Four of these uprights carry UV lamps above a robot's cabinet; 80 are needed a year. Heights are from the post's foot, on its axis.

- Foot: stands on a 45 mm slotted rail, with a slot 8.2 wide on top. A 5 mm key can reach up through the rail on the post's axis.
- Fore-and-aft rails, 45 × 45, butt against the inward face at 358 and 730.5. A 30 × 30 cross rail butts against the face toward the robot's middle at 358.
- Every rail end carries an M8 button-head screw (head 14 across, 5 mm key). Rails are lowered into place from above, with these screws already in.
- The lamp bracket clamps to the outer side face, with two M6 T-nuts for an 8 mm slot, at 275 and 335.
- The face toward the front or rear is in view and gets wiped; it should be smooth.
- The module of about 100 kg is lifted by the top rails: 250 N a post, 500 if two carry it.

Three faces need slots and one must be smooth. A stock 45 × 45 extrusion in anodised 6063-T6 has exactly that, so the post is a sawn length with a few holes.

It is 753 long, which brings its top flush with the upper rail: 730.5 + 22.5. The slots are open there, so the rails' screw heads slide down to their places.

Each head then has to be tightened from behind. At 358 the post has 6.5 mm holes right through in both directions, for the cross rail and the fore-and-aft rail. At 730.5 it needs only the fore-and-aft one. The key passes through; the 14 mm head can't. The fore-and-aft holes also open in the smooth face, at 358 and 730.5; once the screws are tight, a cover plug for a 6.5 mm hole closes each, so that no dirt gathers there.

The foot has an M8 thread, 26 deep in the core, for one central screw from the rail below. A lift of 500 N puts about 14 MPa into that screw. At the upper rail the same lift hangs on friction alone, as the slot is open upward. At a friction of 0.1 it needs a clamp of 5 kN, or 8 N m on the rail's M8 screw (0.2 × 8 mm × 5 kN), so that screw gets threadlocker and 10 N m. The top isn't tapped; its plain core bore can take a cap's pin.

The part in build123d (millimetres):

```python
"""Mast post."""

from functools import cache
from typing import NamedTuple
from build123d import *

PROFILE = 45
SLOT_W = 8.2
PROFILE_R = 2
LIP, SMALL_LIP, FACE_WALL, WEB = 4, 2.2, 3, 1.6
CHAMBER, CORE, CORE_BORE, KEY_HOLE, CORE_THREAD = 21, 14, 6.8, 6.5, 26  # inside of the profile
CABINET_TOP = 1325
MAST_TOP = 2078
CROSS_Z = 1683
MAST_RAIL_Z = MAST_TOP - PROFILE / 2
PITCH = {3: 0.5, 4: 0.7, 5: 0.8, 6: 1, 8: 1.25, 10: 1.5, 12: 1.75}
CLEAR = {3: 3.4, 4: 4.5, 5: 5.5, 6: 6.6, 8: 9, 10: 11}
X, Y, Z = Vector(1, 0, 0), Vector(0, 1, 0), Vector(0, 0, 1)
DOWN = (Align.CENTER, Align.CENTER, Align.MAX)


def frame(origin, z, x=None):
    """A place whose z axis points along z."""
    return Location(Plane(Vector(origin), x_dir=x, z_dir=z))


class Bore(NamedTuple):
    """A hole that is drilled, and perhaps tapped, reamed or countersunk."""

    kind: str  # drill, tap, ream, sink
    d: float
    at: tuple
    along: Vector
    depth: float
    blind: bool = False

    @property
    def drill(self):
        return {"tap": round(self.d - PITCH.get(self.d, 0) + 0.001, 1), "ream": self.d - 0.25, "sink": CLEAR.get(self.d)}.get(self.kind, self.d)

    @property
    def drill_depth(self):
        return self.depth + self.blind * {"tap": 3 * PITCH.get(self.d, 0), "ream": 0.5}.get(self.kind, 0)


def bore(holes):
    for hole in holes:
        with Locations(frame(hole.at, -hole.along)):
            if hole.kind == "sink":  # ISO 10642
                Cone(hole.drill / 2, 1.125 * hole.d, 1.125 * hole.d - hole.drill / 2, align=DOWN, mode=Mode.SUBTRACT)
            Cylinder((hole.drill if hole.kind == "sink" else hole.d) / 2, hole.depth, align=DOWN, mode=Mode.SUBTRACT)
            if hole.blind:
                Cylinder(hole.drill / 2, hole.drill_depth, align=DOWN, mode=Mode.SUBTRACT)
                with Locations((0, 0, -hole.drill_depth)):
                    Cone(0, hole.drill / 2, 0.3 * hole.drill, align=DOWN, mode=Mode.SUBTRACT)


def outline(points, radii=None):
    """A closed sketch through the points; radii maps a point's index to its corner radius."""
    with BuildSketch() as sketch:
        with BuildLine():
            Polyline(*points, close=True)
        make_face()
        for k, radius in (radii or {}).items():
            fillet(sketch.vertices().sort_by_distance((*points[k], 0))[0], radius)
    face = sketch.sketch.face()
    return face if face.normal_at().Z > 0 else -face


def profile_section(size):
    """The outline and the hollows of a profile, as lists of points. The 45 has a smooth face toward -y; the 30 has four slots."""
    large = size == PROFILE
    h, slot, core, side = size / 2, SLOT_W / 2, CORE / 2 if large else 6, CHAMBER / 2 if large else 8.3
    lip, skin, web = h - (LIP if large else SMALL_LIP), h - WEB, 0.9 * WEB
    chamber = lambda top: (wall := [(side, top), (side, side + web), (core - web, core)]) + [(-x, y) for x, y in wall[::-1]]
    groove = [(slot, h), (slot, lip), *chamber(lip), (-slot, lip), (-slot, h)]
    cell = [(side + WEB, side + WEB), (skin, side + WEB), (skin, skin), (side + WEB, skin)]
    turn = lambda points, k: turn([(-y, x) for x, y in points], k - 1) if k else points
    edge = [p for k in range(4) for p in turn([(h, h)] + ([] if large and k == 2 else groove), k)]
    return edge, [turn(cell, k) for k in range(4)] + [turn(chamber(h - FACE_WALL), 2)] if large else []


def end_threads(length, ends=(0, 1)):
    return [Bore("tap", 8, (0, 0, end * length), Z * (1 - 2 * end), CORE_THREAD, True) for end in ends]


def key_holes(places, ways=(X, Y)):
    """Holes through which a key reaches the central screw of the profile that butts here."""
    return [Bore("drill", KEY_HOLE, tuple(way * (PROFILE / 2) + Z * z), -way, PROFILE) for z in places for way in ways]


def profile(length, holes, size=PROFILE):
    edge, hollows = profile_section(size)
    with BuildPart() as bar:
        with BuildSketch():
            add(outline(edge))
            RectangleRounded(size, size, PROFILE_R, mode=Mode.INTERSECT)
            for hollow in hollows:
                add(outline(hollow), mode=Mode.SUBTRACT)
            Circle(CORE_BORE / 2, mode=Mode.SUBTRACT)
        extrude(amount=length)
        bore(holes)
    return bar.part


MAST_POST_L = MAST_TOP - CABINET_TOP
MAST_POST_HOLES = end_threads(MAST_POST_L, [0]) + key_holes([CROSS_Z - CABINET_TOP]) + key_holes([MAST_RAIL_Z - CABINET_TOP], [Y])


@cache
def make_mast_post():
    return profile(MAST_POST_L, MAST_POST_HOLES)


result = make_mast_post()
```
